Design the piece on top of a rover's mast that holds four cameras and a laser scanner. Heights are from its underside, radii from the mast's axis.

- Mast top: 64 mm across, with a 30 mm cable way and four M5 threads on a 45 mm circle, midway between the cameras.
- Camera holders, at 90°: each is a fork with a 30.6 mm gap that grips from radius 98 to 118. M4 screws enter from both sides at radius 109, heights 8 and 22.
- Scanner: 43 mm tall, hung from a roof on four 45 mm posts. Their M4 studs, 8 mm long, stand at radius 50, 22° from each camera's direction.

Four 3.5 mm camera leads and one 5 mm scanner lead must reach the cable way. A person may pull a camera with 100 N at radius 150. One a year.

The four forks ask for a cross with arms 30 mm wide and 118 mm long. One piece milled from 6061 plate, 30 mm thick, keeps all four cameras square to each other, which matters for mapping.

From above I mill a 90 mm round pocket and 20 mm troughs along the arms, down to a 4 mm floor. They take out weight, and the leads lie in them on their way to the 30 mm hole. The troughs stop at radius 100, so the arm is solid where the M4 screws enter, and each thread is 11.2 mm deep. The pocket leaves 3 mm of metal beside the posts' threads.

Pulling a camera puts 8.8 N·m on the arm's root. Its two 5 mm walls alone see about 6 MPa. The 4 mm floor is the weakest place, since it alone joins the arms to the mast. At the mast top's edge, radius 32, it bends under 11.8 N·m; over the pocket's 63 mm width there, that is about 70 MPa. 6061-T6 plate yields at 240 MPa or more, so the floor holds. The piece is anodised black.

CAD program (CadQuery, mm):

```python
"""Head frame."""

import math
import cadquery as cq

PITCH = {3: 0.5, 4: 0.7, 5: 0.8, 6: 1, 8: 1.25, 10: 1.5, 12: 1.75, 16: 2}
CLEAR = {3: 3.4, 4: 4.5, 5: 5.5, 6: 6.6, 8: 9}
MAST_WAY = 30
PLUG_PCD = 45
HEAD_H, HEAD_CORE, HEAD_ARM_W, HEAD_REACH, HEAD_FLOOR, HEAD_POCKET_D = 30, 62, 30, 118, 4, 90
MOUNT_FROM = 98
MOUNT_SCREW_AT = 109
MOUNT_SCREW_Z = (8, 22)
ROOF_POST_R = 50
ROOF_POST_TURN = 248
UP = (0, 0, 1)


def tap(spots, m, depth):
    """Blind tapped holes; the drill goes three pitches deeper."""
    return spots.cboreHole(m - PITCH[m], m, depth, depth + 3 * PITCH[m])


arm = HEAD_ARM_W / 2
on_base = (True, True, False)
part = (
    cq.Workplane("XY")
    .box(2 * HEAD_CORE, 2 * HEAD_CORE, HEAD_H, centered=on_base)
    .edges("|Z")
    .chamfer(HEAD_CORE - 32)
    .union(cq.Workplane("XY").box(2 * HEAD_REACH, HEAD_ARM_W, HEAD_H, centered=on_base))
    .union(cq.Workplane("XY").box(HEAD_ARM_W, 2 * HEAD_REACH, HEAD_H, centered=on_base))
)
# inner corners between arms and core
part = (
    part.edges("|Z")
    .filter(lambda e: math.hypot(e.Center().x, e.Center().y) < math.hypot(HEAD_CORE, arm) + 1)
    .fillet(7)
)

# cable troughs
part = part.cut(cq.Workplane("XY", origin=(0, 0, HEAD_FLOOR)).circle(HEAD_POCKET_D / 2).extrude(HEAD_H))
for a in (0, 90):
    part = part.cut(
        cq.Workplane("XY", origin=(0, 0, HEAD_FLOOR)).slot2D(2 * (MOUNT_FROM + 2), 20, a).extrude(HEAD_H)
    )

part = part.cut(cq.Workplane("XY").circle(MAST_WAY / 2).extrude(HEAD_FLOOR))
part = part.cut(
    cq.Workplane("XY").polarArray(PLUG_PCD / 2, 45, 360, 4).circle(CLEAR[5] / 2).extrude(HEAD_FLOOR)
)

top = cq.Workplane("XY", origin=(0, 0, HEAD_H))
part = tap(part.copyWorkplane(top).polarArray(ROOF_POST_R, ROOF_POST_TURN, 360, 4), 4, 9.5)

# each direction sees the flanks of two opposite arms
for way in ((1, 0, 0), (0, 1, 0), (-1, 0, 0), (0, -1, 0)):
    flank = cq.Workplane(cq.Plane(origin=tuple(arm * c for c in way), xDir=UP, normal=way))
    spots = [(z, side * MOUNT_SCREW_AT) for side in (-1, 1) for z in MOUNT_SCREW_Z]
    part = tap(part.copyWorkplane(flank).pushPoints(spots), 4, 11.2)

result = part
```
